For the sprung foot of a walking robot we need the sliding member between the rubber tip and the spring, six a year. It works dry, in a plastic guide.

Datum: the guide's top face, with the foot fully out.
- Guide: bore 6.1 mm, 30 mm long, below the datum. Above it the bore widens to 9.6 mm.
- A spring, 9 mm outside and 6.8 inside, sits round the member above the guide and pushes it down with 9 N. It has 33.7 mm up to its fixed seat and should be 33 mm long. The member must not drop out.
- A fixed stop, 6 mm across, faces it 27 mm up and must be met after 12 mm of travel.
- The tip takes its lowest 20 mm in a 5.6 mm hole, down to 108 mm below the datum. The ground is 10 mm lower still.
- Loads at the ground: 28 N sideways, 145 N upward.

Side load sizes it. The ground is 88 mm below the guide's mouth, so 28 N makes 2.46 N m. On a 6 mm rod that is 2,460 / 21.2 = 116 MPa, well inside what 7075-T6 stands. Ground bar already has the diameter and finish for sliding, so only the ends and one groove are turned.

The rod is 123 mm long: 108 mm below the guide's top face and 15 mm above it, which leaves the 12 mm of travel to the stop.

Something has to catch the guide's top and carry the spring. A pinned collar would need a cross hole; a 4 mm E-clip needs only a groove, 4 mm in diameter and 0.75 mm wide. The clip is 0.7 mm thick, so the spring gets its 33 mm. The groove lies above the guide, where the side load no longer bends the rod. Both ends have 0.5 mm chamfers, which help it into the tip.

CAD program (CadQuery, mm):

```python
"""Foot rod, upright with its lower end on z = 0; the guide's top face, with the foot fully out, is at z = 108.

The constants that end in _Z are heights from the leg's knee, which is 147 mm above that face.
"""

import cadquery as cq

SHANK = 265
SHANK_SLOT_Z = -73
CYLINDER_L = 104
GUIDE_L = 30
CYLINDER_Z = SHANK_SLOT_Z - CYLINDER_L
ROD_D = 6
ROD_IN_TIP = 20
ROD_STUB = 15
ROD_EDGE = 0.5
CLIP_T = 0.7
CLIP_GROOVE = 4
CLIP_PLAY = 0.05
TIP_H = 30
CLIP_Z = CYLINDER_Z + GUIDE_L
ROD_Z = TIP_H - ROD_IN_TIP - SHANK
ROD_L = CLIP_Z + ROD_STUB - ROD_Z

groove = (
    cq.Workplane("XY")
    .workplane(offset=CLIP_Z - ROD_Z)
    .circle(ROD_D)
    .circle(CLIP_GROOVE / 2)
    .extrude(CLIP_T + CLIP_PLAY)
)

rod = (
    cq.Workplane("XY")
    .circle(ROD_D / 2)
    .extrude(ROD_L)
    .edges("%CIRCLE")
    .chamfer(ROD_EDGE)
    .cut(groove)
)

result = rod
```
